This is the insulating case of a 400 V rectifier module. The datum is the centre of the metal base's top face. The base is 51.6 mm wide and 3 mm thick, with 2.4 mm holes at (±34.6, 8), (34.6, -8) and (-34.6, -14), countersunk below. Mounting screws with 12 mm washers stand at x = ±40.

Five upright 12 x 1 mm copper tabs enter from below at (-26, 22), (0, 22), (26, 22) and (±12.5, -22). They later fold inward at z = 26 over loose M6 nuts at y = ±13.5. Their 15 mm shoulders, topping out at z = 21.6, push up with 30 N. Screws reach 10 mm below the tabs' top faces, at 5 N m.

The circuit covers 61 x 46 mm, 10 mm high, under 12 mm of poured gel. Provide 10 mm of surface between terminals, places for three gate pins at each front corner, a V-0 rating and service up to 125 °C. Volume: 50,000 a year.

Glass-filled V-0 PBT insulates, stands the heat and can be hot-staked. It is injection moulded, with every feature drawn along one axis, so the tool needs no slides.

The shell is 72 x 54 x 26 mm with 2 mm end walls, 2.3 mm sides and a notch round each mounting screw. Four 2 mm pegs locate it and are staked into the countersinks. A 0.5 mm rebate in the rim takes adhesive, which seals in the gel, and skirts lap the base's long edges.

Hexagon pockets 10.3 mm across flats stop the nuts turning, with round reliefs at their corners. Closed wells below go 11 mm deep, so a screw never reaches the circuit. Tabs pass through 12.6 x 1.6 mm slots; ribs beneath form funnels that catch a tab leaning by 1.5 mm, and ledges hold the shoulders down.

Grooves 3 mm deep lengthen the surface path. Each front corner has three pin pockets; the middle ones go through, for filling and venting the gel.

The model, in CadQuery:

```python
"""Housing."""

import math

import cadquery as cq

base_l = 94
base_t = 3
mount_pitch = 80
peg_hole_d, countersink_d = 2.4, 4.8
phase_pitch, dc_pitch, row_pitch = 26, 25, 27
tab_w = 12
leg_y = 8.5  # from the screw to the middle of the leg
strap_t, strap_r = 1, 1.2
shoulder_l = 15
case_l, case_w, case_h, case_r = 72, 54, 26, 1
wall_draft, edge_r = 1, 0.5
wall, side_wall, web, pin_wall, root_r = 2, 2.3, 1.4, 0.9, 0.5
notch_d = 14  # room for an M6 socket-head screw and its 12 mm washer
skirt_l, skirt_h = 69.5, 2.6
skirt_t, land, bead_h = 1, 0.6, 0.5  # the rim's land and its rebate for the adhesive
peg_x, peg_y, peg_d, post_d = 34.6, 8, 2, 3  # four pegs on posts, hot-staked in the baseplate
key_y = 14  # one peg is set apart, so that the bowed baseplate fits one way up only
point_d, point_h = 0.8, 1  # of a peg as moulded
head_sink = 0.4  # the staked heads stay this far inside the cooling face
groove_w, groove_h, groove_r, groove_draft = 3.2, 3, 0.8, 4
block_groove_x = 21.7
pin_x, pin_y, pin_pitch = 29, -15, 5.8
pin_pocket_l, pin_pocket_w = 6.2, 3.2
pin_pocket_h = 6
barrier_w, barrier_h, barrier_draft = 1.6, 0.7, 15
slot_l, slot_w = tab_w + 0.6, strap_t + 0.6
guide_t, guide_pitch, guide_flare = 1.2, 7, 1.2  # ribs that form a funnel under each strap slot
ledge_w, channel_l = 2, shoulder_l + 1  # ledges over the straps' shoulders, and room for these in the end walls
pocket_af, pocket_h, relief_d = 10.3, 5.6, 1
well_d, well_h = 7, 11  # takes the tip of the terminal screw
seat_draft = 0.6
roof_z = case_h - wall
ledge_h = groove_h + web - wall  # the shoulders' ledges end level with the backs of the grooves
countersink_h = (countersink_d - peg_hole_d) / 2
pegs = [(-peg_x, peg_y), (peg_x, peg_y), (peg_x, -peg_y), (-peg_x, -key_y)]
phase_terminals = [(i * phase_pitch, row_pitch / 2) for i in (-1, 0, 1)]
dc_terminals = [(i * dc_pitch / 2, -row_pitch / 2) for i in (-1, 1)]
terminals = phase_terminals + dc_terminals
phase_legs = [(x, y + leg_y) for x, y in phase_terminals]
dc_legs = [(x, y - leg_y) for x, y in dc_terminals]
legs = phase_legs + dc_legs
pin_blocks = [(-pin_x, pin_y), (pin_x, pin_y)]


def hexagon(across_flats):
    """The corners of a hexagon with two flats square to the X axis."""
    corner = across_flats / 2 / math.cos(math.radians(30))
    angles = [math.radians(a) for a in range(30, 390, 60)]
    return [(corner * math.cos(a), corner * math.sin(a)) for a in angles]


def groove_plan(width):
    """One groove between the rows of terminals, two behind it and three in front."""
    return (
        cq.Sketch()
        .rect(base_l, width)
        .push([(-phase_pitch / 2, case_w / 2), (phase_pitch / 2, case_w / 2)])
        .rect(width, case_w)
        .reset()
        .push([(x, -case_w / 2) for x in (-block_groove_x, 0, block_groove_x)])
        .rect(width, case_w)
        .reset()
        .clean()
        .vertices()
        .fillet(case_r)
        .reset()
    )


def case_plan(end_inset=0, side_inset=0, notch_inset=0):
    """The housing's outline with a screw notch at each end, or an outline set in from it."""
    return (
        cq.Sketch()
        .rect(case_l - 2 * end_inset, case_w - 2 * side_inset)
        .parray(mount_pitch / 2, 0, 360, 2)
        .circle(notch_d / 2 + notch_inset, mode="s")
        .reset()
        .clean()
        .vertices()
        .fillet(case_r)
        .reset()
    )


def nut_boss_plan(inset=0):
    """The rounded hexagon around a nut pocket, or an outline set in from it."""
    corners = hexagon(pocket_af + 2 * (web - inset))
    return cq.Sketch().polygon(corners + corners[:1]).vertices().fillet(web - inset).reset()


def make_rebate():
    """Gives the adhesive a thickness, so that the housing can grow on the baseplate."""
    return cq.Workplane().placeSketch(case_plan(land, skirt_t, land)).extrude(bead_h)


def make_room():
    """The hollow of the housing: it follows the backs of the grooves, nut pockets and pin pockets."""
    boss_h = pocket_h + web - wall
    boss_end = nut_boss_plan(boss_h * math.tan(math.radians(seat_draft)))
    nut_boss = (
        cq.Workplane(origin=(0, 0, roof_z))
        .placeSketch(nut_boss_plan(), boss_end.moved(cq.Location(cq.Vector(0, 0, -boss_h))))
        .loft(ruled=True)
    )
    well_bosses = (
        cq.Workplane(origin=(0, 0, roof_z))
        .pushPoints(terminals)
        .circle(well_d / 2 + web)
        .extrude(-(well_h + web - wall), taper=wall_draft)
        .faces("<Z")
        .edges()
        .fillet(web)
    )
    grooves = (
        cq.Workplane(origin=(0, 0, roof_z))
        .placeSketch(groove_plan(groove_w + 2 * web))
        .extrude(-ledge_h, taper=groove_draft)
        .faces("<Z")
        .edges()
        .fillet(groove_r)
    )
    pin_bosses = (
        cq.Workplane(origin=(0, 0, roof_z))
        .pushPoints(pin_blocks)
        .rect(pin_pocket_l + 2 * wall, 2 * pin_pitch + pin_pocket_w + 2 * pin_wall)
        .extrude(-(pin_pocket_h + web - wall), taper=wall_draft)
    )
    posts = (
        cq.Workplane(origin=(0, 0, roof_z))
        .pushPoints(pegs)
        .circle(post_d / 2 + roof_z * math.tan(math.radians(wall_draft)))
        .extrude(-roof_z, taper=wall_draft)
    )
    guides = (
        cq.Workplane(origin=(0, 0, roof_z))
        .pushPoints([(x + i * guide_pitch / 2, y) for x, y in legs for i in (-1, 1)])
        .rect(guide_t, leg_y)
        .extrude(-boss_h, taper=wall_draft)
    )
    ledges = (
        cq.Workplane(origin=(0, 0, roof_z))
        .pushPoints([(x + i * (slot_l + web) / 2, y) for x, y in legs for i in (-1, 1)])
        .rect(web, ledge_w)
        .extrude(-ledge_h, taper=wall_draft)
    )
    mouth = slot_w / 2 + guide_flare
    funnel = (
        cq.Workplane("YZ")
        .polyline([(-mouth, 0), (mouth, 0), (slot_w / 2, boss_h), (-slot_w / 2, boss_h)])
        .close()
        .extrude(tab_w / 2, both=True)
    )

    room = cq.Workplane().placeSketch(case_plan(wall, side_wall, web)).extrude(roof_z, taper=wall_draft)
    for x, y in terminals:
        room = room.cut(nut_boss.translate((x, y, 0)))
    room = room.faces(">Z").edges().fillet(root_r)
    room = room.cut(well_bosses).cut(grooves).cut(pin_bosses).cut(posts)

    # A ledge at each end of a slot lies on the strap's shoulder; channels lead the outer shoulders up to theirs.
    room = room.cut(ledges)
    channel_h = roof_z - ledge_h
    spread = 2 * channel_h * math.tan(math.radians(wall_draft))
    channels = (
        cq.Workplane()
        .pushPoints(phase_legs[::2])
        .rect(channel_l + spread, ledge_w + spread)
        .extrude(channel_h, taper=wall_draft)
    )
    room = room.union(channels)

    # Two ribs under each slot are cut to a funnel, which catches an upright tab that leans by 1.5.
    room = room.cut(guides)
    for x, y in legs:
        room = room.union(funnel.translate((x, y, roof_z - boss_h)))
    return room


def make_peg(staked):
    """A peg under the rim. Its point finds the hole; staking spreads it into the countersink."""
    head_h = countersink_h - head_sink
    head = cq.Solid.makeCone(peg_hole_d / 2 + head_h, peg_hole_d / 2, head_h, cq.Vector(0, 0, -head_h))
    point = cq.Solid.makeCone(point_d / 2, peg_d / 2, point_h, cq.Vector(0, 0, -point_h))
    end = head if staked else point
    shank = base_t - countersink_h + (head.Volume() - end.Volume()) / (math.pi * peg_d**2 / 4)
    return (
        cq.Workplane(origin=(0, 0, bead_h))
        .circle(peg_d / 2)
        .extrude(-bead_h - shank)
        .union(cq.Workplane(obj=end.translate(cq.Vector(0, 0, -shank))))
    )


staked = True

housing = cq.Workplane().placeSketch(case_plan()).extrude(case_h, taper=wall_draft)

# Grooves lengthen the creepage path between the terminals.
grooves = (
    cq.Workplane(origin=(0, 0, case_h))
    .placeSketch(groove_plan(groove_w))
    .extrude(-groove_h, taper=groove_draft)
    .faces("<Z")
    .edges()
    .fillet(groove_r)
)
housing = housing.cut(grooves).faces(">Z").edges().fillet(edge_r)
housing = housing.cut(make_room()).cut(make_rebate())

# Skirts lap the baseplate's long edges; the pegs locate the housing both ways.
skirts = (
    cq.Workplane()
    .rarray(1, case_w - skirt_t, 1, 2)
    .rect(skirt_l, skirt_t)
    .extrude(-skirt_h, taper=wall_draft)
)
housing = housing.union(skirts)
peg = make_peg(staked)
for x, y in pegs:
    housing = housing.union(peg.translate((x, y, 0)))

# Nut pockets with relieved corners, each over a closed well.
reliefs = (
    cq.Workplane(origin=(0, 0, case_h))
    .polarArray(pocket_af / 2 + relief_d / 2, 30, 360, 6)
    .circle(relief_d / 2)
    .extrude(-pocket_h, taper=seat_draft)
)
pocket = (
    cq.Workplane(origin=(0, 0, case_h))
    .polyline(hexagon(pocket_af))
    .close()
    .extrude(-pocket_h, taper=seat_draft)
    .union(reliefs)
)
for x, y in terminals:
    housing = housing.cut(pocket.translate((x, y, 0)))
wells = (
    cq.Workplane(origin=(0, 0, case_h))
    .pushPoints(terminals)
    .circle(well_d / 2)
    .extrude(-well_h, taper=wall_draft)
    .faces("<Z")
    .edges()
    .fillet(root_r)
)
housing = housing.cut(wells)

# Strap slots; the tab is folded over the slot's rounded inner edge.
slots = cq.Workplane(origin=(0, 0, case_h)).pushPoints(legs).rect(slot_l, slot_w).extrude(-wall)
inner_y = row_pitch / 2 + leg_y - slot_w / 2
housing = (
    housing.cut(slots)
    .edges("|X and >Z")
    .filter(lambda e: abs(abs(e.Center().y) - inner_y) < 0.01)
    .fillet(strap_r)
)

# Each corner block has three empty gate pin pockets with barriers between them.
pin_pockets = (
    cq.Workplane(origin=(0, 0, case_h))
    .pushPoints([(x, y + i * pin_pitch) for x, y in pin_blocks for i in (-1, 0, 1)])
    .rect(pin_pocket_l, pin_pocket_w)
    .extrude(-pin_pocket_h, taper=wall_draft)
    .faces("<Z")
    .edges()
    .fillet(root_r)
)
housing = housing.cut(pin_pockets)
# The middle pockets go right through: one takes the gel's nozzle, the other lets the air out
ports = (
    cq.Workplane(origin=(0, 0, case_h))
    .pushPoints(pin_blocks)
    .rect(pin_pocket_l, pin_pocket_w)
    .extrude(-(pin_pocket_h + web), taper=wall_draft)
)
housing = housing.cut(ports)
barriers = (
    cq.Workplane(origin=(0, 0, case_h))
    .pushPoints([(x, y + i * pin_pitch / 2) for x, y in pin_blocks for i in (-1, 1)])
    .rect(pin_pocket_l, barrier_w)
    .extrude(barrier_h, taper=barrier_draft)
)
housing = housing.union(barriers)

result = housing
```
